Running surface of a driven wheel, for a 0.58 kg indoor robot on hard floors and thin rugs.

Datum: the axle, and the inboard edge of the wheel's rim; distances outboard.
- Rim: acetal, 31.4 mm outside and 26.4 mm inside, from 0 to 5.0 mm. Twelve half-round notches of 0.8 mm radius cross its outside.
- Axle: 18.0 mm above the floor.
- Wheel housing: side walls at -4.0 and 9.8 mm, roof at 20 mm radius.
- Load: up to 2.9 N a wheel, more in a knock. Drive: 30 mN m running, 110 mN m at stall, both ways.
- It must not work loose, mark floors or pick up hair at its edges.
- Needed: 100,000 a year.

Grip and a lasting hold on the rim are the two demands. Acetal bonds poorly to soft plastics, so I rely on shape: TPE of 60 Shore A is moulded straight over the finished wheel. It fills the twelve notches, which take the stall torque, about 7 N at the rim. It also wraps both sides of the rim down to 14.5 mm radius, so it can't walk off sideways, and no open joint at the tread's edge catches hair.

The axle's height fixes the outside at 36 mm, which leaves 2.3 mm of rubber over the rim and 2 mm to the roof. The tyre is 10 mm wide, from -1.6 to 8.4 mm, clear of both walls.

The outer edges are rounded by 1 mm. Six shallow cross grooves, 0.5 mm deep, give the tread an edge to bite with on a rug.

CAD program (OpenSCAD, mm):

```openscad
// Tyre. The axle is z, pointing outboard; z = 0 is the tyre's inboard face, 1.6 mm inboard of the rim's edge.

$fn = 96;

TYRE_R = 18.0;
TYRE_BORE_R = 14.5;
TYRE_W = 10.0;
TREAD_GROOVES = 6;
SPOKES = 6;
RIM_IN_R = 13.2;
RIM_OUT_R = 15.7;
RIM_FROM = 1.6;
RIM_TO = 6.6;
SHOULDER_R = 1.0;
eps = 0.01;

// A body of revolution about z from an (r, z) profile.
module turned() {
    rotate_extrude($fn = 192) children();
}

// Copies around z, the first one at the angle start.
module polar(r, count, start = 0) {
    for (i = [0 : count - 1])
        rotate([0, 0, start + i * 360 / count])
            translate([r, 0, 0])
                children();
}

module tyre_profile() {
    hull() {
        translate([TYRE_BORE_R, 0])
            square([TYRE_R - TYRE_BORE_R - SHOULDER_R, TYRE_W]);
        for (z = [SHOULDER_R, TYRE_W - SHOULDER_R])
            translate([TYRE_R - SHOULDER_R, z])
                circle(SHOULDER_R, $fn = 32);
    }
}

module rim() {
    difference() {
        turned()
            polygon([
                [RIM_IN_R, RIM_FROM],
                [RIM_OUT_R, RIM_FROM],
                [RIM_OUT_R - 0.06, RIM_TO],
                [RIM_IN_R, RIM_TO]
            ]);
        // notches that key the tyre
        polar(RIM_OUT_R, 2 * SPOKES, 10)
            cylinder(r = 0.8, h = TYRE_W);
    }
}

module tyre() {
    difference() {
        turned() tyre_profile();
        polar(TYRE_R, TREAD_GROOVES)
            translate([0, 0, -eps])
                cylinder(r = 0.5, h = TYRE_W + 2 * eps);
        rim();
    }
}

tyre();
```
